Two code cameras stand back to back in the middle of a transport robot. One reads a label overhead, the other a label on the floor. They need a common stand.

Datum: the centre of an 80 mm hole in the floor plate, on the plate's upper face.
- The upper camera's foot sits at +116, the lower camera's at +112, both on the hole's axis.
- Each camera has a foot of 86 x 44 mm with holes at 36 and 12 mm from the middle, and is 54 mm deep. Its M4 screws use one diagonal; the other camera gets the other.
- The plate has four M5 threads at x ±81, y ±16.
- Free room: x ±105; to the sides, belt rollers begin at y ±72. The belt runs on their inner side, at +34 to +50: along y +69, and on the other side slanting in from y -70 at the roller to y -38 at x +105.
- A welded rib, 30 mm high, crosses this room from side to side at x -56 to -44.

A camera weighs 0.22 kg. The vehicle brakes at 1.4 m/s2, and the view must not shake. 300 a year.

The two mounting faces are 4 mm apart, so a single 4 mm sheet can carry both cameras, one on each side. That suggests a bridge: one strip, laser-cut and bent four times, with two legs and two outward feet. Steel S235, zinc plated, takes M4 threads directly in its 4 mm, so no nuts are needed between the cameras.

The strip is 56 mm wide, which covers the 44 mm camera feet and keeps the bridge steady sideways. The legs stand 116 mm apart inside, which leaves 2 mm between the leg at x -60 and the rib. After the 4 mm bends, 108 mm of flat remains for the 86 mm foot, and the lower camera looks down between the legs through the hole.

The feet end at x ±92. Their holes are 6 mm for M5, so the stand can be shifted half a millimetre any way to take up bending errors. The feet are bent first, while the legs are still flat.

The part in build123d (millimetres):

```python
"""Camera bridge. Z counts from the ground: the brief's datum, the floor plate's upper face, lies at z = 28 (FLOOR)."""

from build123d import *

CUT = Mode.SUBTRACT
SIDES = (1, -1)  # left, right
FLOAT = 1  # play on the diameter where a piece is set to a welded or bent one


def grid(half_x, half_y, x=0, y=0):
    return [(x + i * half_x, y + j * half_y) for i in (SIDES if half_x else (0,)) for j in (SIDES if half_y else (0,))]


LENGTH = 950
BASE_Z, BASE_T = 22, 6
FLOOR = BASE_Z + BASE_T
BRIDGE_T, BRIDGE_Z, BRIDGE_LEG, BRIDGE_TOE, BRIDGE_W, BRIDGE_SCREWS = 4, 140, 60, 92, 56, grid(81, 16)
CAMERA_EARS = [(36, 12), (-36, -12)]  # each camera uses one diagonal of its four holes


def folded(plane, points, thickness, radius):
    """The section of a bent sheet whose middle runs through the points."""
    with BuildSketch(plane) as sketch:
        with BuildLine():
            FilletPolyline(*points, radius=radius + thickness / 2)
        trace(line_width=thickness)
    return sketch.sketch


def circles(points, diameter, plane=Plane.XY):
    with BuildSketch(plane) as sketch:
        with Locations(*points):
            Circle(diameter / 2)
    return sketch.sketch


def through(points, diameter, plane=Plane.XY):
    extrude(circles(points, diameter, plane), LENGTH, both=True, mode=CUT)


t, foot, top = BRIDGE_T, FLOOR + BRIDGE_T / 2, BRIDGE_Z + BRIDGE_T / 2
with BuildPart() as bridge:
    middle = [(-BRIDGE_TOE, foot), (-BRIDGE_LEG, foot), (-BRIDGE_LEG, top), (BRIDGE_LEG, top), (BRIDGE_LEG, foot), (BRIDGE_TOE, foot)]
    extrude(folded(Plane.XZ, middle, t, t), BRIDGE_W / 2, both=True)
    through(BRIDGE_SCREWS, 5 + FLOAT)
    through(grid(*CAMERA_EARS[0]), 4)

result = bridge.part
```
